A crawler's side frame is a channel, open below. Beams, a cylinder and a drive motor load one of its thin walls from the side. This part stiffens the channel behind those loads; the same part serves at eight places in a machine.

Measured from the line of the axles:

- Walls: inner faces 55.65 mm to each side, 6.35 mm thick.
- Top: underside 93.65 mm up, with inside bends of 15 mm radius.
- Rollers: their tops are 37 mm below the line.
- A 42 mm grease ram lies on the line. It slides in lengthwise, with a valve 18 mm wide that stands out 26 mm to each side.
- Worst load: 48 kN across the wall, 20 mm above the line.
- Wet grit all round. 2,400 a year.

The 48 kN would dish a 6.35 mm wall, so the part must tie that wall to the top and to the opposite wall. A flat diaphragm of 9.5 mm S355 does this. It is laser-cut, slipped in from below and welded on three sides.

It is 110.3 mm wide. A plate that fills the full 111.3 mm between the walls has no play to slip it in, and jams wherever the folded walls stand a little close. The welds bridge the 0.5 mm at each side. The upper corners are cut off at 16 mm, which clears the channel's 15 mm bends without a fitted curve.

A 60 mm hole on the axle line lets the ram through. The valve's corners reach √(26² + 9²) = 27.5 mm from the middle, so they have 2.5 mm to spare. A 56 mm hole would leave them only 0.5 mm, less than the plate may shift as it is welded in. Above the hole, 64 mm of plate still joins wall to wall.

The lower edge lies 20 mm below the line, 17 mm clear of the rollers. It cuts into the hole, which so becomes a notch.

The model, in build123d:

```python
"""Frame baffle. Ties the walls of a side frame to its top; the grease ram passes through its notch."""

import cmath
import math
from build123d import *

T6 = 6.35
T10 = 9.53
FRAME_HALF = 62
FRAME_TOP = 100
FRAME_INSIDE = FRAME_HALF - T6
WALL_PLAY = 0.5  # at each side, to slip it in; the welds bridge it
RAM_HOLE = 60  # clears the corners of the ram's valve by 2.5


def xy(point):
    return (point.real, point.imag)


def outline(*corners):
    """A face through corners (x, y), rounded corners (x, y, radius) and, counter-clockwise, bosses."""
    nodes = [(complex(*c[:2]), *(*c[2:], 0, 0)[:2]) for c in corners]
    ways = [cmath.rect(1, cmath.phase(b - a) - math.asin((rb - ra) / abs(b - a))) for (a, _, ra), (b, _, rb) in zip(nodes, nodes[1:] + nodes[:1])]
    turns = []
    for (centre, rounding, radius), before, after in zip(nodes, ways[-1:] + ways, ways):
        back = rounding * math.tan(abs(cmath.phase(after / before)) / 2)
        turns.append((centre - (1j * radius + back) * before, before, centre - (1j * radius - back) * after))
    edges = []
    for (start, way, end), (following, _, _) in zip(turns, turns[1:] + turns[:1]):
        if abs(end - start) > 1e-6:
            edges.append(Edge.make_tangent_arc(xy(start), xy(way), xy(end)))
        if abs(following - end) > 1e-6:
            edges.append(Edge.make_line(xy(end), xy(following)))
    return Face(Wire(edges))


def holes(diameter, *centres):
    """Takes round holes out of the open sketch."""
    with Locations(*[c if isinstance(c, tuple) else xy(complex(c)) for c in centres]):
        Circle(diameter / 2, mode=Mode.SUBTRACT)


def both_sides(*corners):
    """The corners of an outline's +x half, and their mirror images."""
    return [*corners, *[(-c[0], *c[1:]) for c in corners[::-1] if c[0]]]


side, top = FRAME_INSIDE - WALL_PLAY, FRAME_TOP - T6
with BuildPart() as part:
    with BuildSketch(Plane.ZY):
        add(outline(*both_sides((side, -20), (side, top - 16), (side - 16, top))))
        holes(RAM_HOLE, 0)
    extrude(amount=T10 / 2, both=True)

result = part.part
```
